In a variable vacuum capacitor, one piece must hold the two terminals apart and form part of the vacuum wall. At each end, 31 mm apart, it is brazed near 800 °C to the edge of a thin copper ring, 57 mm outside and 56 mm inside. A metal bellows 45 mm across moves along the axis inside it. The terminals differ by 5 kV peak at 13.56 MHz in test. Air pressure presses the two ends together with about 260 N. The outer surface is in fan-blown air and gets wiped clean. The yearly number is 2,000.

It must insulate at radio frequency, hold a vacuum and survive the braze, which rules out plastics. Alumina does all three. A plain tube can be pressed and fired, and only its two ends need grinding.

I make it 63 mm outside and 51 mm inside. That leaves 3 mm round the bellows, and an even 6 mm wall fires evenly. After 0.5 mm chamfers each end is flat from 52 to 62 mm, so the ring's edge has at least 2 mm of ceramic on either side. The chamfers also protect the edges from chipping.

The 260 N on a 0.5 mm wide ring is about 3 MPa, little for alumina in compression. Along the outside, 5 kV over 31 mm is 0.16 kV/mm. The ends are metallised so that filler wets them, and the outside is glazed so that dirt wipes off.

The model, in CadQuery:

```python
"""Insulator."""

import cadquery as cq

INSULATOR_D, INSULATOR_H, INSULATOR_EDGE = 63, 31, 0.5
INSULATOR_BORE = 51

result = (
    cq.Workplane("XY")
    .circle(INSULATOR_D / 2)
    .circle(INSULATOR_BORE / 2)
    .extrude(INSULATOR_H)
    .edges("%CIRCLE")
    .chamfer(INSULATOR_EDGE)
)
```
